This gear sits on the motor that turns a robot's base. Count downward from the motor's flange face.

The shaft is 35 mm thick and ends at 79 mm, with a shoulder at 4 mm, a key 10 by 8 by 50 mm set 5 mm deep, and an M8 thread in its end. The gear drives a wheel of 111 teeth, module 2.5, 175 mm away, whose teeth lie from 130 to 155 mm. That is far below the shaft's end, so the housing holds a needle bearing without an inner ring from 76 to 101 mm. It runs on an 80 mm journal, and so does a lip seal at 14 mm.

The gear goes in with the motor from above, through the seal and the bearing, which are already in place. Below them the room is 86 mm across and ends at 160 mm.

Torque is 35 N m, 74 at peak, at 2,210 rpm in grease. One per robot, 200 a year.

The distance of 175 mm and the wheel's 111 teeth leave 29 for this gear. They are 77.5 mm over their tips, less than the 80 mm journal, so gear and hub can be one piece that passes through seal and bearing.

Teeth and journal both need a hard skin. The part is turned from 16MnCr5, broached, hobbed and case-hardened; then the bore and the hub are ground. The needles run straight on the hub.

The teeth are 30 mm wide and overlap the wheel at both ends. At peak they carry 74 / 0.03625 = 2,040 N, about 90 MPa at their roots. Above them a 56 mm neck lets the hob run out. A cone from 75 to 80 mm then leads the hub through the seal's lip and into the needles.

The 35 mm bore has a keyway and ends at 82 mm, 3 mm past the shaft. There it widens to 44 mm, which makes a shoulder for a washer. An M8 screw in the shaft's end pulls the gear up to the motor's shoulder.

CAD program (CadQuery, mm):

```python
"""Pinion. The motor's flange face is z = 0 and z points up, so depths below it are negative.

GEAR_Z, PINION_BEARING_Z and PEDESTAL_TOP (the flange face) are heights above the robot's floor.
"""

import math
import cadquery as cq


def polar(r, angle, about=(0, 0)):
    return about[0] + r * math.cos(math.radians(angle)), about[1] + r * math.sin(math.radians(angle))


BIG_SHAFT = 35
BIG_REACH = 79
BIG_KEY = (10, 8, 50, 5)  # width, height, length, depth in the shaft
MODULE = 2.5
PINION_TEETH = 29
BACKLASH = 0.12
GEAR_Z = 326
GEAR_WIDE = 25
PEDESTAL_TOP = 481
PINION_HUB = 80
PINION_BEARING_Z = 380


def turned(profile):
    """A solid of revolution about z from (r, z)."""
    return cq.Workplane("XZ").polyline(profile).close().revolve(360, (0, 0, 0), (0, 1, 0))


def tooth_gaps(module, teeth, backlash, low, high, first=0):
    """The gaps of an involute wheel of 20 degrees; one lies at the angle first."""
    pitch = module * teeth / 2
    base, root, tip = pitch * math.cos(math.radians(20)), pitch - 1.25 * module, pitch + module + 0.3

    def involute(r):
        angle = math.acos(min(base / r, 1))
        return math.tan(angle) - angle

    radii = [root + (tip - root) * k / 5 for k in range(6)]
    flank = [polar(r, math.degrees((math.pi * module / 2 + backlash) / 2 / pitch + involute(r) - involute(pitch))) for r in radii]
    other = [(x, -y) for x, y in flank]
    gap = (
        cq.Workplane("XY", origin=(0, 0, low - 0.5))
        .moveTo(*other[0])
        .spline(other[1:], includeCurrent=True)
        .lineTo(*flank[-1])
        .spline(flank[-2::-1], includeCurrent=True)
        .close()
        .extrude(high - low + 1)
        .val()
    )
    gaps = [gap.rotate(cq.Vector(0, 0, 0), cq.Vector(0, 0, 1), first + 360 * k / teeth) for k in range(teeth)]
    return cq.Workplane(obj=cq.Compound.makeCompound(gaps))


PINION_TIP = MODULE * (PINION_TEETH + 2) / 2
MOTOR_SHOULDER, PINION_FLOOR, PINION_NECK, PINION_RELIEF = -4, -BIG_REACH - 3, 56, 44
PINION_TEETH_Z = (GEAR_Z - 2 - PEDESTAL_TOP, GEAR_Z + GEAR_WIDE + 3 - PEDESTAL_TOP)
PINION_RAMP = [(PINION_HUB / 2 - 2.5, PINION_BEARING_Z - PEDESTAL_TOP - 9), (PINION_HUB / 2, PINION_BEARING_Z - PEDESTAL_TOP)]  # it leads the hub through the seal and into the needles
PINION = [
    (PINION_RELIEF / 2, PINION_TEETH_Z[0]),
    (PINION_TIP, PINION_TEETH_Z[0]),
    (PINION_TIP, PINION_TEETH_Z[1]),
    (PINION_NECK / 2, PINION_TEETH_Z[1]),
    (PINION_NECK / 2, PINION_RAMP[0][1]),
    *PINION_RAMP,
    (PINION_HUB / 2, MOTOR_SHOULDER),
    (BIG_SHAFT / 2 + 1, MOTOR_SHOULDER),
    (BIG_SHAFT / 2, MOTOR_SHOULDER - 1),
    (BIG_SHAFT / 2, PINION_FLOOR),
    (PINION_RELIEF / 2, PINION_FLOOR),
]
KEYWAY_REACH = BIG_SHAFT / 2 + BIG_KEY[1] - BIG_KEY[3] + 0.3

keyway = cq.Workplane("XY", origin=(0, 0, PINION_FLOOR)).box(
    KEYWAY_REACH, BIG_KEY[0], -PINION_FLOOR, centered=(False, True, False)
)  # DIN 6885

result = (
    turned(PINION)
    .cut(tooth_gaps(MODULE, PINION_TEETH, BACKLASH, *PINION_TEETH_Z))
    .cut(keyway)
)
```
